- Joins two guide rods and a floating piston rod of an air cylinder, and carries the customer's tool.
- Datum: centre of the rear face, x across, z up.
- Guide rods: 14 across, at x ±34, z -2.5, each held by an M6 socket screw from the front. Their bushings set their pitch, so the seats must let them find it.
- Coupling at x 0, z +2: a 14.5 body that needs 0.25 free all round. Its flange bears on the rear face; its nut, 18 across flats and 6 thick, seats 5.55 ahead of that face and must allow about 0.15 play. A socket tightens it.
- Tool: four M6 on 40 x 20, with 9 mm sleeves; nothing may stand out of this face.
- Loads: 1,750 N along the piston rod, 81 N downward 50 ahead of the tool face.
- The machine's surface lies 22 below the centre.
- 4,000 a year.

The nut ends 5.55 + 6 = 11.55 ahead of the rear face, so a 12 thick plate hides it. A recess 6.6 deep leaves a 5.4 web, which gives the 0.15 of play. The recess is 26 across, 2.6 clear of the nut's corners, for the socket. The hole through the web is 15.

The guide screws sink 6.3 and the rods sit 2 deep in 14.1 seats, so each rod can shift 0.05 to its own pitch. That leaves only 3.7 under the heads. A screw pulling 8 kN presses there with 8,000 / 44 = 180 MPa, which is why the plate is C45 steel and not a soft aluminium.

It is flat bar, milled from its two faces and zinc plated. At 42 high it stays 1 clear of the machine's surface.

The part in CadQuery (millimetres):

```python
"""Yoke. Lies on its rear face; the tool face is up."""

import cadquery as cq

AXIS_Z = 24  # piston axis
GUIDE_X, GUIDE_Z = 34, 19.5  # guide rod axes
M6 = (6, 1, 5)
EDGE = 0.3  # broken edges, and the mouths of holes
HEIGHT = 44
CENTRING_D, CENTRING_DEPTH = 9, 2.1  # H7, for 9 mm centring sleeves
YOKE_W, YOKE_H, YOKE_T, YOKE_R, YOKE_EDGE = 93, 42, 12, 1.5, 0.5
TOOL_PITCH = (40, 20)  # four M6 with centring recesses
SCREW_HOLE, SCREW_SINK_D, SCREW_SINK = 6.6, 11, 6.3
ROD_SEAT_D, ROD_SEAT = 14.1, 2  # the rods stand in their bushings when they are screwed on, and find their pitch within this play
RECESS_D, RECESS_DEPTH = 26, 6.6  # takes the coupling nut and its socket
FLOAT_HOLE = 15  # the coupling may shift 0.25 each way

YOKE_AXIS = (0, AXIS_Z - HEIGHT / 2)  # on the yoke, from its middle
YOKE_GUIDES = [(x, GUIDE_Z - HEIGHT / 2) for x in (-GUIDE_X, GUIDE_X)]

face, back = cq.Workplane("XY", origin=(0, 0, YOKE_T)), cq.Workplane("XY")
yoke = (
    cq.Workplane("XY")
    .box(YOKE_W, YOKE_H, YOKE_T, centered=(True, True, False))
    .edges("|Z")
    .fillet(YOKE_R)
    .faces("<Z or >Z")
    .edges()
    .chamfer(YOKE_EDGE)
)
yoke = (
    yoke.copyWorkplane(face)
    .pushPoints([YOKE_AXIS])
    .cboreHole(FLOAT_HOLE, RECESS_D, RECESS_DEPTH)
    .pushPoints(YOKE_GUIDES)
    .cboreHole(SCREW_HOLE, SCREW_SINK_D, SCREW_SINK)
    .rarray(*TOOL_PITCH, 2, 2)
    .cboreHole(M6[0], CENTRING_D, CENTRING_DEPTH)
)
yoke = yoke.copyWorkplane(back).pushPoints(YOKE_GUIDES).circle(ROD_SEAT_D / 2).cutBlind(ROD_SEAT)

# the mouths of the holes; the arcs at the yoke's corners are smaller
yoke = (
    yoke.faces("<Z or >Z")
    .edges("%CIRCLE")
    .filter(lambda e: e.radius() > YOKE_R)
    .chamfer(EDGE)
)

result = yoke
```
